- Purpose: shows a pipetting robot's status as a band of light, seen from the front and both sides.
- Datum: x from the machine's centreline, y rearward from the column's front face, z from the bench.
- Above is a fixed cap. Its lower rim lies at z = 566 and is 3 mm wide, with its outside at x = ±93 and y = -126 and front corners of 20 mm radius.
- Below is a front cover with its top edge at z = 559.5. Users pull it off forward, and it must not rub.
- At the sides, the housing's shells begin at y = -46.
- Light comes from a board 164 mm wide at y = -102, with its LEDs facing forward.
- No load but wiping with 70% ethanol, at 15 to 35 °C.
- Yearly need: 400.

The band has to pass light and look like part of the housing, so it is a U-shaped strip of colourless, diffusing polycarbonate that follows the cap's outline. It is injection moulded, because the rounded corners would be slow to bend or mill cleanly.

It is 6 mm high, from z = 560 to 566, which leaves 0.5 mm above the removable cover. The wall is 3 mm at the bottom, like the cap's rim, and the top edge is glued to that rim. No screw or clip casts a shadow.

Both faces lean 1° toward each other going up, so the strip drops out of a single cavity. The gate is on the bottom edge at the front, where its mark faces the narrow gap over the cover. The legs run back to y = -46 and meet the shells, so the light also shows at the sides.

The model, in FreeCAD:

```python
"""Light bar."""

import math

import FreeCAD as App
import Part
from FreeCAD import Vector

HALF = 93
CORNER_R = 20
WALL = 3
FACE_Y = -126
SEAM_Y = -46
GLOW_Z = 561
CAP_Z = 566
DRAFT = (CAP_Z - (GLOW_Z - 1)) * math.tan(math.radians(1))


def outline(half, front, back, r, z):
    """A level outline, its two front corners rounded."""
    x, y = half - r, front + r
    k = r * math.sqrt(0.5)
    a, b = Vector(-half, back, z), Vector(-half, y, z)
    c, d = Vector(-x, front, z), Vector(x, front, z)
    e, f = Vector(half, y, z), Vector(half, back, z)
    curves = [
        Part.LineSegment(a, b),
        Part.Arc(b, Vector(-x - k, y - k, z), c),
        Part.LineSegment(c, d),
        Part.Arc(d, Vector(x + k, y - k, z), e),
        Part.LineSegment(e, f),
        Part.LineSegment(f, a),
    ]
    return Part.Wire([curve.toShape() for curve in curves])


# The outside leans in towards the top, and so does the seam
bar = Part.makeLoft([
    outline(HALF, FACE_Y, SEAM_Y, CORNER_R, GLOW_Z - 1),
    outline(HALF - DRAFT, FACE_Y + DRAFT, SEAM_Y - DRAFT, CORNER_R - DRAFT, CAP_Z),
], True, True)

# The inside widens towards the top
inside = Part.makeLoft([
    outline(HALF - WALL, FACE_Y + WALL, 0, CORNER_R - WALL, GLOW_Z - 1),
    outline(HALF - WALL + DRAFT, FACE_Y + WALL - DRAFT, 0, CORNER_R - WALL + DRAFT, CAP_Z),
], True, True)

result = bar.cut(inside)
Part.show(result)
```
